The removable middle panel of a drone's wing has a closed nose box. This piece shuts the box at the rear; elevon hinges and a fixed trailing edge sit behind it. Sizes in mm: x from the panel's inboard end, z from the chord plane.

- Spans x = 0 to 677.
- Inner faces of the skins: z = +14.1 and -13.8 at x = 0; +13.6 and -13.0 at 340; +12.5 and -11.5 at 677.
- Six ribs, 2 thick, start at x = 0, 68.5, 174.5, 328.5, 488.5 and 675. Each has a tab 8 high on z = 0.
- Hinge lugs, 4 wide and 9 high, pass at x = 63.5 and 483.5 and must come out again. Each ends in a blind socket, 10 wide and from z = -11 to +7.5, which is bonded to the web's front face before the foam goes in and keeps it off the lug.
- The trailing edge's tongue, 8 high, enters from x = 578.5 to 618.5 once the foam has set, and reaches 4 past the web.
- Each of the five bays is filled with liquid foam through this piece, with the panel standing nose down.
- 120 a year, for both wings.

Everything that meets this web is a slot or an edge in one plane, so a flat sheet does it. I cut it by laser from 2 mm birch plywood, which bonds well to the ribs, and varnish it except on the glue faces.

The outline follows the skins and leaves 0.18 mm for glue. Rib slots are 2.4 x 8.4 mm, so the tabs locate the ribs before the glue sets; the two end slots are open notches. The lugs get 4.8 x 9.8 mm, since they must slide out whenever the elevon comes off. The tongue's slot is 40.4 x 8.4 mm.

With the nose down, the web is the top of every bay. Each bay therefore has an 8 mm filling hole near one end and a 4 mm vent near the other, both centred 16 mm from the rib. Foam that runs from the vent shows that it has crossed the whole bay. In the last bay the tongue's slot lies between the two and would let the foam out first, so a waxed blade must fill it until the foam has set. The blade reaches 5 mm past the web, which keeps the tongue's room free.

CAD program (CadQuery, mm):

```python
"""Middle web. Here x counts from the aircraft's middle, so the panel's inboard end is at x = 821.5; z = 0 is the chord plane, and y = 0 the middle of the sheet."""

import math
from functools import cache
import cadquery as cq

WING_WALL = 0.5
BOND = 0.18
RIB = 2
RIB_TAB = 8
POUR_HOLE, POUR_VENT, POUR_OFFSET = 8, 4, 16  # where the foam goes in and the air comes out, and how far these lie from a bay's ribs
CAMBER = 0.06  # of the thickness, forward only, so that the section is reflexed
ROOT_X = 258
SEAM_1 = 820
SEAM_2 = 1500
HALF_SPAN = 2000
SEAM_GAP = 3
WING_ROWS = ((225, -475, 0, 61, 0.6, 0), (ROOT_X, -438, 0, 51, 0.6, 0), (275, -422, 0, 48.5, 0.6, 0), (314, -398, 0, 46.5, 0.6, 0), (365, -377, 0, 45, 0.6, 0),
             (460, -353, 0, 44, 0.6, 0), (SEAM_1, -302, 0, 40, 0.6, 0), (SEAM_2, -206, 0, 27, 0.6, 0), (1880, -150, 0, 20, 0.6, 0), (1945, -137, 0, 18, 0.6, 0),
             (1975, -120, 0, 14.5, 0.6, 0), (1992, -92, 0, 9.5, 0.6, 0), (HALF_SPAN, -56, 0, 3, 0.6, 0))
WEB_Y = -112  # rear face of the wing's rear web
MIDDLE_RIBS = (821.5, 890, 996, 1150, 1310, 1496.5)
LUG = 4
HINGE_SOCKET = (10, -11, 7.5)
HINGES = tuple(x - HINGE_SOCKET[0] / 2 for x in (MIDDLE_RIBS[1], MIDDLE_RIBS[4]))  # each socket lies against a rib
LUG_TANG = 9
SLIDE_PLAY = 0.8


def steps(a, b, count):
    return [a + (b - a) * k / count for k in range(count + 1)]


@cache
def slopes(rows):
    rates = [[(q - p) / (b[0] - a[0]) for p, q in zip(a, b)] for a, b in zip(rows, rows[1:])]
    return [rates[0], *([2 * p * q / (p + q) if p * q > 0 else 0 for p, q in zip(a, b)] for a, b in zip(rates, rates[1:])), rates[-1]]


def through(rows, u):
    """The sizes at station u, on curves that pass through the rows and never overshoot them."""
    k = min(max(sum(r[0] <= u for r in rows) - 1, 0), len(rows) - 2)
    h = rows[k + 1][0] - rows[k][0]
    t = (u - rows[k][0]) / h
    return [(1 + 2 * t) * (1 - t) ** 2 * a + t * (1 - t) ** 2 * h * p + t * t * (3 - 2 * t) * b + t * t * (t - 1) * h * q
            for a, b, p, q in zip(rows[k], rows[k + 1], slopes(rows)[k], slopes(rows)[k + 1])][1:]


class Skin:
    """An outer surface: u is the station along its axis, v runs round the section, side is 1 above the chord plane and -1 below."""

    def normal(self, side, u, v):
        along = self.place(side, u + 0.01, v) - self.place(side, u - 0.01, v)
        return along.cross(self.place(side, u, v + 0.001) - self.place(side, u, v - 0.001)).normalized() * side

    def point(self, side, u, v, depth=0):
        """The point at station u that lies so deep under the surface."""
        if not depth:
            return self.place(side, u, v)
        at = u
        for _ in range(3):
            p = list((self.place(side, at, v) - self.normal(side, at, v) * depth).toTuple())
            at += u - p[self.axis]
        p[self.axis] = u
        return cq.Vector(*p)


class Foil(Skin):
    """NACA four-digit sections across x; v is the root of the chord fraction. camber is a share of the thickness, arch a height at mid chord."""
    axis = 0

    def __init__(self, rows, camber, arch=0):
        self.rows, self.camber, self.arch = rows, camber, arch

    def place(self, side, x, v):
        front, back, thick, edge, hump = through(self.rows, x)
        s = v * v
        half = 5 * thick * (0.2969 * abs(v) - 0.126 * s - 0.3516 * s ** 2 + 0.2843 * s ** 3 - 0.1036 * s ** 4) + edge * s ** 4
        rise = 15 * self.camber * thick * s * (1 - s) ** 5 + 4 * self.arch * s * (1 - s) + 6.75 * hump * s * s * (1 - s) * (side > 0)
        return cq.Vector(x, front + (back - front) * s, side * math.copysign(half, v) + rise)

    def fraction(self, x, y):
        front, back = through(self.rows, x)[:2]
        return math.sqrt((y - front) / (back - front))


WING = Foil(WING_ROWS, CAMBER)
STUB_TONGUE = (1400, 1440, 8)  # from, to, height


def web_outline(y, x0, x1):
    """The room between the wing's skins at y, in x and z."""
    edge = lambda side: [(x, WING.point(side, x, WING.fraction(x, y), WING_WALL + BOND).z) for x in steps(x0, x1, math.ceil((x1 - x0) / 50))]
    return [*edge(-1), *edge(1)[::-1]]


ribs = MIDDLE_RIBS
x0, x1 = SEAM_1 + SEAM_GAP / 2, SEAM_2 - SEAM_GAP / 2
a, b, height = STUB_TONGUE

result = (
    cq.Workplane("XZ", origin=(0, RIB / 2, 0))
    .polyline(web_outline(WEB_Y, x0, x1)).close()
    .extrude(RIB)
    .pushPoints([(x + RIB + POUR_OFFSET, 0) for x in ribs[:-1]])
    .circle(POUR_HOLE / 2)
    .cutBlind(RIB)
    .pushPoints([(x - POUR_OFFSET, 0) for x in ribs[1:]])
    .circle(POUR_VENT / 2)
    .cutBlind(RIB)
    .pushPoints([(x, 0) for x in HINGES])
    .rect(LUG + SLIDE_PLAY, LUG_TANG + SLIDE_PLAY)
    .cutBlind(RIB)
    .pushPoints([((a + b) / 2, 0)])
    .rect(b - a + 0.4, height + 0.4)
    .cutBlind(RIB)
    .pushPoints([(x + RIB / 2, 0) for x in ribs])
    .rect(RIB + 0.4, RIB_TAB + 0.4)
    .cutBlind(RIB)
)
```
